Battery current is shared out through two copper bars, and I need the housing that carries them and shuts them in. There are two to an aircraft, so 800 a year.

It lies in a metal crossbeam's recess, 268 x 80 mm and 47 mm deep, and is held by M4 screws in the recess's floor, 110 mm either side of the centre. Each bar is 176 x 20 x 6 mm, lengthwise, with its middle 15 mm off the centre line. Screws 3.5 x 13 mm hold it down 69 mm either side of the centre. Contact pins stand 19 mm above the bars.

A flat cover 3 mm thick, on foam squeezed to 1.3 mm, closes the open side; its screws are the same 3.5 x 13 mm. Sixteen plugs in sealing boots pass through holes in it onto the pins. The bars carry 67.5 V and up to 850 A for 10 s, so they warm up. Spray, fingers and the beam must all stay away from them.

The housing insulates, seals and stands near hot copper, so it is flame-retardant glass-filled nylon, moulded in one piece.

It measures 200 x 72 x 40 mm, and 234 mm in length over its ears. The wall is 3 mm thick at the floor and 2.2 mm at the rim, and the floor 2.5 mm. Posts hold the bars 12 mm off the recess's floor, so the fixing screws get 7 mm of plastic below the copper and stay clear of the beam. The pins then end 37 mm up, 3 mm below the rim. With foam and cover the stack is 44.3 mm, inside the recess.

The bars lie 10 mm apart. A rib between them reaches 12 mm above the copper, so that a washer lying on one bar does not touch the other.

Six posts at the rim take the cover's screws and press the foam evenly along 200 mm. They are cored from below, which avoids sink marks. Two ears outside the walls take the M4 screws, so no fixing hole opens into the live space. Walls and posts have draft.

The model, in FreeCAD:

```python
"""Bus box. With its gasket, cover and plugs it shuts the bars in against spray and fingers."""

import math

import FreeCAD as App
import Part
from FreeCAD import Vector

BOTH = (1, -1)
CLEAR = {3: 3.4, 4: 4.5, 5: 5.5, 6: 6.6, 8: 9, 10: 10.5}


def corners(u, v):
    return [(a * u, b * v) for a in BOTH for b in BOTH]


BUS_BOX = (200, 72, 12)
BUS_Y = 15
BUS_SCREW = 110
BUS_RIM = 40
BUS_FIXING = 69
BUS_POSTS = [(x, s * 30) for x in (-94, 0, 94) for s in BOTH]


def pad(w, h, radius, z=0):
    """A rectangular wire about the z axis, with rounded corners if radius is given."""
    signs = ((1, 1), (-1, 1), (-1, -1), (1, -1))
    if not radius:
        points = [Vector(a * w / 2, b * h / 2, z) for a, b in signs]
        return Part.makePolygon(points + points[:1])
    arcs = [
        Part.makeCircle(radius, Vector(a * (w / 2 - radius), b * (h / 2 - radius), z),
                        Vector(0, 0, 1), 90 * i, 90 * (i + 1))
        for i, (a, b) in enumerate(signs)
    ]
    edges = []
    for i, arc in enumerate(arcs):
        following = arcs[(i + 1) % 4]
        edges += [arc, Part.makeLine(arc.Vertexes[-1].Point, following.Vertexes[0].Point)]
    return Part.Wire(edges)


def tapered_pad(w, h, radius, z, height, taper):
    """A rounded block that narrows upwards by taper degrees on each side."""
    inset = height * math.tan(math.radians(taper))
    return Part.makeLoft([
        pad(w, h, radius, z),
        pad(w - 2 * inset, h - 2 * inset, radius - inset, z + height),
    ], True, True)


def spoke(r0, r1, z_wide, z_narrow, wide, narrow):
    """A radial rib along x with draft on all sides."""
    lean = abs(wide - narrow) / 2
    rib = Part.makeLoft([
        pad(r1 - r0, wide, 0, z_wide),
        pad(r1 - r0 - 2 * lean, narrow, 0, z_narrow),
    ], True)
    return rib.translated(Vector((r0 + r1) / 2, 0, 0))


def bus_post_cores():
    return [Part.makeCone(5.2 / 2, 4.6 / 2, BUS_RIM - 16, Vector(x, y, 0)) for x, y in BUS_POSTS]


length, width, seat = BUS_BOX
box = tapered_pad(length, width, 6, 0, BUS_RIM, 0.6)
box = box.fuse(Part.Face(pad(2 * BUS_SCREW + 14, 14, 5)).extrude(Vector(0, 0, 2.5)))
box = box.cut(tapered_pad(length - 6, width - 6, 3, 2.5, BUS_RIM, -0.6))

ribs = [spoke(-88, 88, 2, BUS_RIM - 10, 2.2, 1.5)]      # keeps the two poles apart
holes = bus_post_cores()
for x, y, high in [*((x, y, seat) for x, y in corners(BUS_FIXING, BUS_Y)), *((x, y, BUS_RIM) for x, y in BUS_POSTS)]:
    post = Part.makeCone(8.4 / 2, 7.6 / 2, high - 2, Vector(x, y, 2))
    # the seam of the cone faces the long wall
    post.rotate(Vector(x, y, 0), Vector(0, 0, 1), 90 if y > 0 else -90)
    ribs.append(post)
    low = max(2, high - 14)
    holes.append(Part.makeCone(2.6 / 2, 2.9 / 2, high - low, Vector(x, y, low)))
for s in BOTH:
    holes.append(Part.makeCylinder(CLEAR[4] / 2, 3, Vector(s * BUS_SCREW, 0, 0)))

result = box.multiFuse(ribs).cut(holes).removeSplitter()
Part.show(result)
```
